We need the middle of a bench heater's housing, 154 mm long, in a section that also serves longer models. Heights z are from the bench, y from the centreline, x from mid-length.

- End caps: their outline has half widths of 62 at z 2, 70 from z 7 to 23, 75.5 from z 31.5 to 69, and 60.5 at z 73. Their lips enter 3 mm, set in 2.1 mm.
- Two 4 mm tie rods run right through at y ±68.5, z 57. Two 3.5 mm tapping screws enter the rear end at y ±68.5, z 38.
- A hot well, 100 mm wide at its rim, stands on four legs at x ±68, y ±57.5, z 3.8, each held by a 2.9 mm countersunk screw from below. Its seal reaches z 70.1 at y ±53.6 and must be bent down 0.8 mm.
- An M4 earth screw with an 8 mm washer goes in the rear end.

Spills must drain. Make 3,000 a year.

One section for several lengths calls for an extrusion, sawn, drilled and anodised. I choose 6063-T6 with 1.8 mm walls, which puts the floor's inside at z 3.8 for the legs.

The top stays open by 102 mm, so the section is a channel and the well stands clear inside it. Flat lip undersides at z 69.3 bend the seal by the 0.8 mm asked.

Rod channels of 4.5 mm and screw ports of 2.8 mm are part of the section. Both are open on one side, which spares the die closed cores. The rod channel's slot is 2.7 mm, too narrow for the rod to leave. Only the earth boss is closed: it is 9 mm wide, so the 8 mm washer bears fully, and is tapped M4 to a depth of 10 mm. Anodising insulates, and would spoil the earth contact there, so this thread is cut, and the boss's rear end faced bare under the washer, after anodising. The facing is 10 mm wide, to take in the whole boss, and 0.1 mm deep, where the oxide is some 0.02 mm thick.

The floor gets four countersunk holes, sunk to 5.6 mm for the screw heads, and two 6 mm drains on the centreline.

The part in build123d (millimetres):

```python
"""Body."""

import math
from build123d import *

HEIGHT, SIDE, CROWN, WAIST, STEP_Z = 73, 75.5, 60.5, 70, 23
SHOULDER_ANGLE, STEP_ANGLE, EDGE_R = 15, 57, 3
FLOOR, BELLY, BEVEL_ANGLE = 2, 62, 32  # underside
END, LIP_Y, LIP_Z, RIDGE_Y = 77, 51, 69.8, 55.5
BODY_WALL = 1.8
LIP_UNDER = 69.3
FLOOR_HOLE, FLOOR_SINK, DRAIN_D, DRAINS = 3.2, 5.6, 6, [(-66, 0), (66, 0)]
PORT_Y, PORT_Z, PORT_D = 68.5, 38, 2.8
TIE_Z = 57
TIE_D = 4.5
PORTS, TIES = ([(s * PORT_Y, z) for s in (1, -1)] for z in (PORT_Z, TIE_Z))
EARTH_PORT, EARTH_BOSS, EARTH_CORE, EARTH_DEPTH, EARTH_FACING = (-64.4, 28.2), 9, 3.3, 10, 0.1
FIX_Y = 57.5
LEG_X = 68
LEGS = [(x, s * FIX_Y) for x in (-LEG_X, LEG_X) for s in (1, -1)]
DOWN = (Align.CENTER, Align.CENTER, Align.MAX)


def tan(degrees):
    return math.tan(math.radians(degrees))


FLOOR_TOP = FLOOR + BODY_WALL


def outline(wall=0, top=HEIGHT):
    """The section that body and caps share, set in by wall."""
    half = [(BELLY, FLOOR), (WAIST, FLOOR + (WAIST - BELLY) * tan(BEVEL_ANGLE)), (WAIST, STEP_Z),
            (SIDE, STEP_Z + (SIDE - WAIST) * tan(STEP_ANGLE)), (SIDE, top - (SIDE - CROWN) * tan(SHOULDER_ANGLE)), (CROWN, top)]
    with BuildSketch() as section:
        Polygon(*half, *[(-y, z) for y, z in reversed(half)], align=None)
        if wall:
            offset(amount=-wall, kind=Kind.INTERSECTION)
    return section.sketch


def body_section():
    with BuildSketch() as section:
        add(outline())
        fillet([v for v in section.vertices() if abs(v.X) > SIDE - 1], EDGE_R)
        with BuildSketch(mode=Mode.PRIVATE) as room:
            add(outline(BODY_WALL))
            fillet([v for v in room.vertices() if abs(v.X) > WAIST], EDGE_R - BODY_WALL)
        add(room.sketch, mode=Mode.SUBTRACT)
        # Lips whose flat undersides bear on the rim seal, and the opening between them
        Polygon((1 - RIDGE_Y, LIP_UNDER), (RIDGE_Y - 1, LIP_UNDER), (RIDGE_Y + 2, HEIGHT - 1), (-RIDGE_Y - 2, HEIGHT - 1), align=None)
        lip = [(LIP_Y, LIP_UNDER), (LIP_Y, LIP_Z), (RIDGE_Y, HEIGHT)]
        Polygon(*lip, *[(-y, z) for y, z in reversed(lip)], align=None, mode=Mode.SUBTRACT)
        # Open ports for the rear cap's screws and channels for the tie rods, on short stalks
        for places, bore in ((PORTS, PORT_D), (TIES, TIE_D)):
            with Locations([Location((y, z), 0 if y > 0 else 180) for y, z in places]):
                Circle(bore / 2 + BODY_WALL)
                Rectangle(SIDE - PORT_Y - 1, 2.4, align=(Align.MIN, Align.CENTER))
                Circle(bore / 2, mode=Mode.SUBTRACT)
                Rectangle(bore + 1, 0.6 * bore, align=(Align.MAX, Align.CENTER), mode=Mode.SUBTRACT)
        # Closed boss for the earth screw, wider than its lock washer
        with Locations(Location(EARTH_PORT, 270 - STEP_ANGLE)):
            Circle(EARTH_BOSS / 2)
            Rectangle(6.5, 3, align=(Align.MIN, Align.CENTER))
            Circle(EARTH_CORE / 2, mode=Mode.SUBTRACT)
    return section.sketch


with BuildPart() as body:
    with BuildSketch(Plane.YZ):
        add(body_section())
    extrude(amount=END, both=True)
    with Locations([Pos(x, y, FLOOR) * Rot(X=180) for x, y in LEGS]):
        CounterSinkHole(FLOOR_HOLE / 2, FLOOR_SINK / 2, BODY_WALL, 90)
    with Locations([(x, y, FLOOR_TOP) for x, y in DRAINS]):
        Hole(DRAIN_D / 2, BODY_WALL)
    with Locations(Plane.YZ.offset(END) * Pos(*EARTH_PORT)):
        # Thread and facing are cut after anodising, so that the earth screw meets bare metal
        Cylinder(2, EARTH_DEPTH, align=DOWN, mode=Mode.SUBTRACT)  # M4
        Cylinder(EARTH_BOSS / 2 + 0.5, EARTH_FACING, align=DOWN, mode=Mode.SUBTRACT)

result = body.part
```
